- Backbone of a robot's upright axis. Datum: its back face, middle and lower end.
- Carriage behind it: M6 threads at x ±12, heights 293, 378 and 463 mm; 8 mm dowels at x = 0, heights 308 and 448.
- Two guide rails, 12 mm wide and 460 long, at x ±32, centred at height 238, seats 7 mm from the back. M3 screws every 25 mm.
- The slider is 92 mm wide. Its wings pass in front of the body, 53 mm from the back.
- Motor mount: M5 screws at x ±29, heights 508 and 522. The motor ends at 670.
- End caps close both ends; the lower one holds the drive screw's bearing and needs exact location.
- Three sensors sit on the right wall, at heights 25, 406 and 456.
- Tipping moment from the slider: 70 N m, down to height 63.
- 24 a year.

A U-shaped channel holds the rails, hides the drive and leaves its front open for the slider. One 6063 profile, sawn to 672 mm, gives that form without milling out a solid bar. At 16 m a year, one pressing lasts for years.

It is 105 mm wide with 4.5 mm walls, which leaves 2 mm beside the slider. The walls end 52 mm from the back, 1 mm behind the wings. The 8 mm back takes the threads. Below the carriage the channel bends by itself: 70 N m over about 230 mm tilts it by roughly 0.001 rad, at some 11 MPa.

An extruded face is not straight enough for rails, so two grooves are milled 1 mm deep. One is 12.05 mm wide and aligns its rail by its walls. The other is 12.6 mm, so the second rail can be set by the first. Two 4 mm dowel holes in the lower end locate the bearing's cap.

The part in FreeCAD (millimetres):

```python
"""Z body. Its back face lies on y = 0 and its lower end on z = 12; z = 0 is the underside of the lower end cap."""

import FreeCAD as App
import Part
from FreeCAD import Vector

UP = Vector(0, 0, 1)
DOWN = Vector(0, 0, -1)
RIGHT = Vector(1, 0, 0)
FRONT = Vector(0, -1, 0)
SIDES = (-1, 1)
PITCH = {3: 0.5, 4: 0.7, 5: 0.8, 6: 1, 8: 1.25, 16: 2}
CORE = {3: 2.5, 4: 3.3, 5: 4.2, 6: 5, 8: 6.8, 16: 14}
CLEAR = {3: 3.4, 4: 4.5, 5: 5.5, 6: 6.6, 8: 9}
PRESS = 0.02  # a dowel's hole is so much under size in one piece, and over size in the other
REAM_STOCK, REAM_RUN_OUT = 0.2, 0.5
RAIL_12 = (12, 8, 25, 3, 6, 4.5, 13, 27, 34.7, 15, 20, 3.5)
Z_RAIL_L = 460
Z_RANGE = (-305, 45)
Z_OVERRUN = (10, 5)
HOME_BACK = 50  # from a limit sensor to the home sensor
Z_HEIGHT = 696
Z_W = 105
Z_CAP_T = 12
Z_BACK_T = 8
Z_WALL = 4.5
Z_WALL_D = 52
Z_PORTS = [(s * 44, -4) for s in SIDES]
Z_MOUNT, Z_MOUNT_DOWELS = [(s * 12, z) for s in SIDES for z in (305, 390, 475)], (320, 460)
Z_SEAT, Z_SEAT_R, Z_SEAT_PLAY = 7, 5.5, {-1: 0.05, 1: 0.6}  # the rails lie in milled grooves: the first by its walls, the second is set by the first
Z_CAP_DOWELS = [(s * 20, -4) for s in SIDES]
Z_GUIDE_X = 32
Z_RAIL_AT = 250
Z_AT = 380
Z_SLIDER_L = 96
SUPPORT_Z = 488
SUPPORT_H = 19.7
SUPPORT_GAP = 0.3  # the drive screw's upper bearings stand so far out of the block that holds them, and the motor mount lies on them
MOUNT_SCREWS = [(s * 29, z) for s in SIDES for z in (12, 26)]


def holes(shape, points, way, d, depth):
    """Holes into a face that looks along way."""
    return shape.cut([Part.makeCylinder(d / 2, depth, Vector(*p), -way) for p in points])


def tapped(shape, points, way, m, depth, blind=True):
    shape = holes(shape, points, way, m, depth)
    if blind:
        shape = holes(shape, points, way, CORE[m], depth + 3 * PITCH[m])
    return shape


def reamed(shape, points, way, d, depth, blind=True):
    """Dowel holes; a blind one is drilled deeper than it is reamed."""
    shape = holes(shape, points, way, d, depth)
    if blind:
        shape = holes(shape, points, way, round(d) - REAM_STOCK, depth + REAM_RUN_OUT)
    return shape


def both_halves(half):
    return half + [(-a, b) for a, b in half[::-1] if a]


def round_upright(shape, x, y, r):
    """Rounds the upright edges at x and -x."""
    edges = [e for e in shape.Edges
             if abs(abs(e.CenterOfMass.x) - x) < 0.01 and abs(e.CenterOfMass.y - y) < 0.01]
    return shape.makeFillet(r, edges)


def rail_holes(rail, length, middle=0):
    count = int((length - 14) // rail[2]) + 1
    return [middle + (k - (count - 1) / 2) * rail[2] for k in range(count)]


Z_SWEEP = [Z_AT + end + s * Z_SLIDER_L / 2 for end, s in zip(Z_RANGE, SIDES)]
Z_SENSORS = (Z_SWEEP[0] + Z_OVERRUN[0], Z_SWEEP[1] - Z_OVERRUN[1] - HOME_BACK, Z_SWEEP[1] - Z_OVERRUN[1])
MOUNT_Z = SUPPORT_Z + SUPPORT_H + SUPPORT_GAP
Z_GROOVE_L, Z_GROOVES = Z_RAIL_L + 2 * Z_SEAT_R + 1, [(s * Z_GUIDE_X, RAIL_12[0] + Z_SEAT_PLAY[s]) for s in SIDES]


def z_body_section(z=0):
    w = Z_W / 2
    half = [(w, 0), (w, -14), (w - 1.5, -15), (w - 1.5, -21), (w, -22), (w, -Z_WALL_D), (w - Z_WALL, -Z_WALL_D), (w - Z_WALL, -Z_BACK_T)]
    points = [Vector(x, y, z) for x, y in both_halves(half)]
    return Part.Face(Part.makePolygon(points + points[:1]))


def groove(x, w):
    depth = Z_BACK_T - Z_SEAT
    box = Part.makeBox(w, depth, Z_GROOVE_L, Vector(x - w / 2, -Z_BACK_T, Z_RAIL_AT - Z_GROOVE_L / 2))
    return box.makeFillet(Z_SEAT_R, [e for e in box.Edges if e.BoundBox.YLength > depth / 2])


low, top = Z_CAP_T, Z_HEIGHT - Z_CAP_T
body = z_body_section(low).extrude(UP * (top - low))
body = round_upright(body, Z_W / 2, 0, 3)
body = round_upright(body, Z_W / 2 - Z_WALL, -Z_BACK_T, 1)
body = body.cut([groove(x, w) for x, w in Z_GROOVES])
body = tapped(body, [(s * Z_GUIDE_X, -Z_BACK_T, z) for s in SIDES for z in rail_holes(RAIL_12, Z_RAIL_L, Z_RAIL_AT)], FRONT, 3, Z_BACK_T, blind=False)
body = tapped(body, [(x, -Z_BACK_T, MOUNT_Z + z) for x, z in MOUNT_SCREWS], FRONT, 5, Z_BACK_T, blind=False)
body = holes(body, [(x, -Z_BACK_T, z) for x, z in Z_MOUNT], FRONT, CLEAR[6], Z_BACK_T)
body = reamed(body, [(0, -Z_BACK_T, z) for z in Z_MOUNT_DOWELS], FRONT, 8 + PRESS, Z_BACK_T, blind=False)
body = reamed(body, [(x, y, low) for x, y in Z_CAP_DOWELS], DOWN, 4 - PRESS, 6)
body = tapped(body, [(Z_W / 2, 7 - Z_WALL_D, z) for z in Z_SENSORS], RIGHT, 3, Z_WALL, blind=False)
for z, way in ((low, DOWN), (top, UP)):
    body = tapped(body, [(x, y, z) for x, y in Z_PORTS], way, 4, 11)

result = body
Part.show(result)
```
